This part closes the side of a chipper's housing and carries the drum's outer bearing. It comes off to let the drum out.

Datum: the drum axis, angles anticlockwise seen from outside, outlet direction 30 degrees.
- Housing face: radius 141 mm, squared out to corners at 180 and 345 degrees; round opening of radius 118.
- Outlet flange: its face is 141 mm from the axis and stands 5 mm proud of the housing face.
- M6 threads: radius 132 at 17, 73, 127, 228 and 297 degrees; 182 at 182; 180 at 343.
- Two 6 mm dowels, 3 mm proud, radius 166 at 188 and 337 degrees. Their spacing may vary by almost 1 mm.
- Bearing unit: 80 mm spigot, four M10 bolts on a 100 mm circle, the first at 75 degrees.

Radial bearing load is about 1,100 N. The bearing must return to the same centre every time. Outdoors; 2,000 a year.

The bearing's position decides this part, so its seat and both dowel holes are finished in one milling set-up. The blank is 5 mm S235, laser cut to the housing's outline and trimmed to stand 2 mm clear of the outlet flange.

The 80 mm bore takes the spigot. At 1,100 N the seat's pressure is 1,100 / (80 x 5) = 2.8 MPa.

One dowel enters a 6.02 mm hole, which fixes the place. The other enters a slot 8 x 6.05 mm that points at the first. It stops the cover turning but lets the dowels' spacing vary by up to 1 mm each way. Both are blind, 4 mm deep for the 3 mm dowels.

Seven 6.6 mm holes take the rim screws and four 11 mm holes the bearing's bolts. Powder coat covers the rest, with the inner rim and bearing seat masked.

The model, in FreeCAD:

```python
"""Cover."""

import FreeCAD as App
import Part
from FreeCAD import Vector
from math import atan2, cos, degrees, radians, sin, sqrt

M6_CLEAR = 6.6
M10_CLEAR = 11
SIDE_R = 141
COVER_T = 5
COVER_GAP = 2
PIN_D = 6
PIN_OUT = 3
PIN_FIT = 0.02
PINS = [(166, 188), (166, 337)]
PIN_SLOT_L, PIN_SLOT_W = 8, 6.05  # the second dowel lies in a slot of the cover that points at the first, width +-0.02
FEED_ANGLE, OUTLET_ANGLE = 135, 30
RIM_SCREWS = [(132, 17), (132, 73), (132, 127), (182, 182), (132, 228), (132, 297), (180, 343)]  # radius, angle
UNIT_SPIGOT = 80
UNIT_PCD = 100
UNIT_TURN = 75


def polar(radius, angle):
    return Vector(radius * cos(radians(angle)), radius * sin(radians(angle)), 0)


UNIT_HOLES = [polar(UNIT_PCD / 2, UNIT_TURN + 90 * k) for k in range(4)]
RIM_HOLES = [polar(*screw) for screw in RIM_SCREWS]
PIN_HOLES = [polar(*pin) for pin in PINS]
PIN_LINE = degrees(atan2(PIN_HOLES[1].y - PIN_HOLES[0].y, PIN_HOLES[1].x - PIN_HOLES[0].x))


def side_outline():
    corner_r = SIDE_R * sqrt(2)
    outlet_end = polar(SIDE_R, OUTLET_ANGLE)
    feed_start = polar(SIDE_R, FEED_ANGLE)
    feed_corner = polar(corner_r, FEED_ANGLE + 45)
    feed_end = polar(SIDE_R, FEED_ANGLE + 90)
    outlet_start = polar(SIDE_R, OUTLET_ANGLE - 90)
    outlet_corner = polar(corner_r, OUTLET_ANGLE - 45)
    upper_mid = polar(SIDE_R, (OUTLET_ANGLE + FEED_ANGLE) / 2)
    lower_mid = polar(SIDE_R, (FEED_ANGLE + 90 + OUTLET_ANGLE + 270) / 2)
    curves = [
        Part.Arc(outlet_end, upper_mid, feed_start),
        Part.LineSegment(feed_start, feed_corner),
        Part.LineSegment(feed_corner, feed_end),
        Part.Arc(feed_end, lower_mid, outlet_start),
        Part.LineSegment(outlet_start, outlet_corner),
        Part.LineSegment(outlet_corner, outlet_end),
    ]
    return Part.Wire([curve.toShape() for curve in curves])


def slot_outline(length, width):
    r = width / 2
    x = length / 2 - r
    curves = [
        Part.LineSegment(Vector(-x, -r, 0), Vector(x, -r, 0)),
        Part.Arc(Vector(x, -r, 0), Vector(x + r, 0, 0), Vector(x, r, 0)),
        Part.LineSegment(Vector(x, r, 0), Vector(-x, r, 0)),
        Part.Arc(Vector(-x, r, 0), Vector(-x - r, 0, 0), Vector(-x, -r, 0)),
    ]
    return Part.Wire([curve.toShape() for curve in curves])


cover = Part.Face(side_outline()).extrude(Vector(0, 0, COVER_T))
edges = sorted(cover.Edges, key=lambda edge: edge.CenterOfMass.x)
cover = cover.makeFillet(4, [edges[0], edges[-1]])  # the two outer corners

outlet_gap = Part.makeBox(2 * COVER_GAP, 2 * SIDE_R, COVER_T, Vector(SIDE_R - COVER_GAP, -SIDE_R, 0))
outlet_gap.rotate(Vector(0, 0, 0), Vector(0, 0, 1), OUTLET_ANGLE)

holes = [Part.makeCylinder(UNIT_SPIGOT / 2, COVER_T)]
holes += [Part.makeCylinder(M6_CLEAR / 2, COVER_T, point) for point in RIM_HOLES]
holes += [Part.makeCylinder(M10_CLEAR / 2, COVER_T, point) for point in UNIT_HOLES]

pin_hole = Part.makeCylinder((PIN_D + PIN_FIT) / 2, PIN_OUT + 1, PIN_HOLES[0])
pin_slot = Part.Face(slot_outline(PIN_SLOT_L, PIN_SLOT_W)).extrude(Vector(0, 0, PIN_OUT + 1))
pin_slot.Placement = App.Placement(PIN_HOLES[1], App.Rotation(Vector(0, 0, 1), PIN_LINE))

result = cover.cut([outlet_gap, *holes, pin_hole, pin_slot])
Part.show(result)
```
